- Closes the open end of a landing skid on a small teaching drone, so that the cut edge of the carbon tube neither scratches hands nor frays.
- The tube is 10 mm outside and 8 mm inside. Its last 11 mm are bare; then a foam sleeve of 19 mm diameter begins, which is what stands on the ground.
- The cap must stay on through knocks and landings, yet pupils fit and remove it by hand.
- It lives outdoors, in sun and on wet grass.
- It must not touch level ground before the sleeve does.
- 8,000 a year.

Rubber can grip the tube without glue or a clip, and EPDM stands sun and water. I have it compression moulded as a plain cup.

The bore is 9.5 mm, so it stretches 5% over the 10 mm tube. It is 11 mm deep, which covers all the bare tube up to the foam. A 0.5 mm chamfer at the mouth helps it start.

The outside is 12.4 mm, giving a wall of 1.45 mm and leaving the cap about 3 mm above the ground when the sleeve stands on it. The closed end is 2 mm thick, where the tube's edge pushes in a knock. Its outer edge is rounded to 2.5 mm, which still leaves about 1.3 mm of rubber at the inner corner.

The model, in OpenSCAD:

```openscad
// Skid cap.

$fn = 96;

LEAD_IN = 0.5;
CAP_D = 12.4;
CAP_L = 13;
CAP_END = 2;
SOFT_BORE = 9.5; // sleeves and caps grip the skid by 5 %
CAP_ROUND = 2.5;
eps = 0.01;

// A tube's seat, from its chamfered mouth up z.
module seat(diameter, depth, lead = LEAD_IN) {
    r = diameter / 2;
    rotate_extrude()
        polygon([
            [0, -eps], [r + lead, -eps], [r + lead, 0],
            [r, lead], [r, depth], [0, depth]
        ]);
}

module skid_cap_bore() {
    seat(SOFT_BORE, CAP_L - CAP_END);
}

// A cylinder up z with a rounded top edge.
module rounded_cylinder(d, h, round) {
    steps = $fn / 4;
    rotate_extrude()
        polygon(concat(
            [[0, 0], [d / 2, 0]],
            [for (i = [0 : steps])
                let (a = 90 * i / steps)
                [d / 2 - round + round * cos(a), h - round + round * sin(a)]],
            [[0, h]]
        ));
}

difference() {
    rounded_cylinder(CAP_D, CAP_L, CAP_ROUND);
    skid_cap_bore();
}
```
